Hoses and wires leave a robot's forearm inside a soft corrugated conduit that bends and twists with the wrist. This piece holds the conduit's end in the forearm's front wall.

- Datum: the wall's front face. The wall is 16 mm thick, with a 57 H7 bore and a machined rear face.
- In front lies a round recess, 66 mm across and 52 mm deep.
- Conduit: polyurethane, 42.5 mm outside, with grooves between its ribs. It comes from the front.
- Keep at least 36 mm clear for the lines.
- The conduit tugs and twists at every wrist movement; no edge may cut it or the lines.
- It is a wearing part: fitting from the front must need no screws or glue.
- Dust and some grease; 1,000 a year.

Acetal slides well against the conduit and springs, which lets the bush snap in. Every feature is round, so it is turned.

A 64 mm flange, 8 thick, stops against the wall's front. The 56.9 shank passes the bore, and a barb 58 across springs out behind the wall with 0.3 of end play. The tail is only about 2.5 thick there, and tapers toward its end as a lead-in. Squeezing the barb through the bore strains it by about 0.5 / 27.5 = 1.8%, which acetal recovers from.

Inside, a 43 bore takes the conduit with 0.25 to spare all round. One rib, 40 across, drops into a groove and holds it against tugging. The bush is nowhere narrower than that. Behind the rib the bore widens on a cone to 52, so the bush has no step inside for the lines to catch on. The tail's inner rim, where they enter, is rounded to 1 mm, since a square edge there could chafe or cut them, which the brief forbids; the tail's end is 1.95 thick, so 0.95 of its face remains. The mouth has a 2 mm chamfer, where the conduit bends away.

The part in CadQuery (millimetres):

```python
"""Conduit bush."""

import cadquery as cq

PASSAGE = 57

CONDUIT_WALL = 16
BUSH_SHANK = PASSAGE / 2 - 0.05

result = (
    cq.Workplane("XZ")
    .moveTo(21.5, 6)
    .lineTo(23.5, 8)
    .lineTo(31, 8)
    .lineTo(32, 7)
    .lineTo(32, 0)
    .lineTo(BUSH_SHANK, 0)
    .lineTo(BUSH_SHANK, -CONDUIT_WALL - 0.3)
    .lineTo(BUSH_SHANK + 0.55, -CONDUIT_WALL - 0.3)
    .lineTo(BUSH_SHANK + 0.55, -17)
    .lineTo(BUSH_SHANK - 0.5, -21)
    .lineTo(27, -21)
    .tangentArcPoint((26, -20), relative=False)  # the tail's inner rim is round, where the lines enter
    .lineTo(26, -8)
    .lineTo(20, -4)
    .lineTo(20, -2.5)
    .lineTo(21.5, -1)
    .close()
    .revolve(360, (0, 0), (0, 1))
)
```
